This piece closes the rear end of the robot's drawer battery, seals the hole it slides through, and gives a hand something to pull. 100 a year.

Datum: the outer face of the robot's rear wall, at the battery's centre; outward is positive. The hole is 232 × 59 mm. The battery's case is two folded aluminium halves, 228 × 52 mm outside and 225 × 49 mm inside, ending at −2 mm. Each half has two 3.4 mm holes for tapping screws 2.9 × 9.5 mm, 60 mm either side of centre, at −10 mm. Cells begin at −20.5 mm.

A foam gasket, 246 × 67 mm outside, must be squeezed to 2 mm against the wall. Latch cams swing in to 110 mm from the centre and bear at 8.1 mm. Their housings begin 139 mm out. The robot's tail overhangs to 59 mm.

The battery weighs 5 kg and is carried by this piece; allow 150 N. Rain and spray hit it.

One piece has to be plug, flange and handle. Sintered PA12 allows all three together, and it insulates the end next to the cells.

The plug enters the case by 16 mm and stops short of the cells. It is hollowed by three pockets, which leave solid blocks 22 mm wide for the screws, with pilots of 2.3 mm from above and below.

The flange measures 246 × 67 mm, as the gasket does, and overlaps the hole by 7 mm at the sides and 4 mm above and below. It lies from 2 to 8 mm, so the latch cams pass with 0.1 mm and hold the gasket squeezed.

The handle stands 30 mm off the flange and stays between the cams. Its opening is 21 mm deep and 96 mm wide at the flange; at the bar its rounded corners leave 76 mm straight for four fingers. The bar is 16 × 9 mm: 150 N in the middle of a 93 mm span gives 150 × 93 / 4 / 216 mm³ = 16 MPa.

CAD program (CadQuery, mm):

```python
"""Battery face. The wall's outer face lies at y = 405 (PAN_END), the battery's centre at x = z = 0; outward is +y, up is +z."""

import cadquery as cq

PILOT = {2.9: 2.3, 4.2: 3.4}
PAN_END = 405
BATTERY_W = 228
BATTERY_H = 52
BATTERY_Y = 150
CASE_T = 1.5
CAP_L = 20
BATTERY_BOLTS = (-60, 60)


def rounded(x, width, height, radius, start, end):
    return (
        cq.Workplane("XY")
        .box(width, abs(end - start), height)
        .edges("|Y")
        .fillet(radius)
        .translate((x, (start + end) / 2, 0))
    )


CASE_Y = (BATTERY_Y + 4, PAN_END - 2)


def battery_cap(end, inward):
    """The end of the case that both halves are screwed to."""
    inner = (BATTERY_W - 2 * CASE_T - 0.2, BATTERY_H - 2 * CASE_T)
    body = rounded(0, BATTERY_W, BATTERY_H, 3, end, end - 4 * inward)
    body = body.union(rounded(0, *inner, 2, end, end + (CAP_L - 4) * inward))
    for x, width in ((-90, 36), (0, 100), (90, 36)):
        body = body.cut(rounded(x, width, inner[1] - 7, 4, end, end + CAP_L * inward))
    for s in (-1, 1):
        body = body.cut(
            cq.Workplane("XY", origin=(0, end + 8 * inward, s * inner[1] / 2))
            .pushPoints([(x, 0) for x in BATTERY_BOLTS])
            .circle(PILOT[2.9] / 2)
            .extrude(-s * 10)
        )
    return body


face = PAN_END + 8
handle = (
    cq.Workplane("XY")
    .polyline([(-62, face), (-56, face + 30), (56, face + 30), (62, face)])
    .close()
    .extrude(8, both=True)
    .edges("|Z and >Y")
    .fillet(14)
)
grip = (
    cq.Workplane("XY")
    .polyline([(-48, face), (-45, face + 21), (45, face + 21), (48, face)])
    .close()
    .extrude(8, both=True)
    .edges("|Z and >Y")
    .fillet(8)
)

cap = (
    battery_cap(CASE_Y[1], -1)
    .union(rounded(0, BATTERY_W + 18, BATTERY_H + 15, 6, PAN_END + 2, face))
    .union(handle.cut(grip))
)

result = cap
```
